On an air slide's piston rod, switches outside the cylinder sense a ring magnet. The magnet is brittle and must not carry the forces of the stop.

- The rod is 6 mm and steps down to a 4 mm stub. The holder lies against that shoulder, and the piston, screwed on behind, clamps it.
- Magnet: 10 mm outside, 6 mm inside, 3 mm long, with a rubber washer of the same diameters, 0.5 mm thick, behind it.
- A 10 mm rubber bumper sits in front and pushes back with up to 263 N.
- The bore around it is 12 mm.
- The magnet's field must reach the switches.
- The slide's second rod has no magnet, but needs the same spacing and the same part, which makes 10,000 a year.

The force has to go round the magnet, so the holder is a flanged sleeve. The bumper pushes on a 10 mm flange, 1.2 mm thick, and the sleeve passes the load to the piston.

The sleeve behind the flange is 3.4 mm long, while magnet and washer together measure 3.5 mm. Tightening the piston squeezes the rubber by 0.1 mm: the magnet can't rattle, and metal meets metal before it is loaded. On the rod without a magnet the sleeve keeps the same distance by itself.

At 5.9 mm outside and 4.1 mm inside, the sleeve slips into the magnet and over the stub. Its chamfered end keeps 10.5 mm² of section, which carries 263 N at 25 MPa, besides the clamping. I turn it from C360 brass, because steel would draw the field away from the switches. A small chamfer at the sleeve's end leads the magnet on.

The model, in CadQuery:

```python
"""Magnet holder 12. Lies against the rod's shoulder, and carries the magnet on its sleeve"""

import cadquery as cq

piston_m = 4
magnet = (10, 6, 3)
holder_flange = 1.2
MOUTH = 0.2  # chamfer of holes and turned edges
ROD_PLAY = 0.1
WASHER_T, WASHER_SQUEEZE = 0.5, 0.1

holder_sleeve = magnet[2] + WASHER_T - WASHER_SQUEEZE

flange_d, sleeve_d = magnet[0], magnet[1] - ROD_PLAY
holder = (
    cq.Workplane("XY")
    .circle(flange_d / 2)
    .extrude(holder_flange)
    .faces(">Z")
    .workplane()
    .circle(sleeve_d / 2)
    .extrude(holder_sleeve)
    .faces(">Z")
    .edges()
    .chamfer(MOUTH)
    .faces(">Z")
    .workplane()
    .hole(piston_m + ROD_PLAY)
    .faces("<Z")
    .edges(cq.selectors.RadiusNthSelector(0))
    .chamfer(MOUTH)
)

result = holder
```
